On each wheel arm of a mine robot, a steering-type link ends in a ball joint that must be bolted to the open end of a stainless tube. This part makes that end into a thread.

- Tube: 25.4 outside, 21.2 inside, cut square. The part is welded to it.
- Bolt: M10, stainless, 30 mm long, on the tube's axis, set with thread lock. It first passes the joint's ball, which is 14 mm wide.
- The ball clamps directly on the part's outer face, and that face must stand 4 mm beyond the tube's end.
- The link pulls or pushes across the bolt with about 450 N, 7 mm from the face.
- The joint is undone for service in muddy conditions.
- Make four a year.

The bolt has 30 − 14 = 16 mm left for its thread, so I make the part 18 mm long and tap it M10 right through. That gives 1.6 diameters of thread, and the bolt can't bottom.

It is turned from 304, the easy match for welding to a stainless tube. The bolt is stainless too, and such a pair can seize, the more so with grit between the threads. So at each service both threads are brushed clean of mud and old thread lock, and the bolt is started by hand with fresh medium-strength thread lock, which lubricates it while wet. The head is Ø25.4 and 4 mm thick. It covers the tube's wall, sets how far the plug goes in, and puts the weld on the outside, away from the thread.

Behind it a spigot of Ø21.1 enters the 21.2 mm bore and keeps the thread on the axis during welding; a 0.5 mm chamfer leads it in. At the weld, 4 mm behind the face, the side load bends the joint by only 450 × 11 = 5.0 N m, which the head's weld and the spigot carry together. Head, spigot and thread come off the lathe before parting.

The model, in CadQuery:

```python
"""Cross plug."""

import cadquery as cq

TUBE_D = 25.4  # arm tubes
ARM_WALL = 2.1
LEAD_IN = 0.5  # chamfer on ends and mouths
WELD_GAP = 0.1
PLUG_L, PLUG_HEAD = 18, 4


def plug_d(wall):
    return TUBE_D - 2 * wall - WELD_GAP


wall = ARM_WALL
thread = 10

head = cq.Workplane("XY").circle(TUBE_D / 2).extrude(PLUG_HEAD)
plug = (
    cq.Workplane("XY")
    .circle(plug_d(wall) / 2)
    .extrude(PLUG_L)
    .faces(">Z")
    .edges()
    .chamfer(LEAD_IN)
)

result = head.union(plug).faces(">Z").workplane().hole(thread)
```
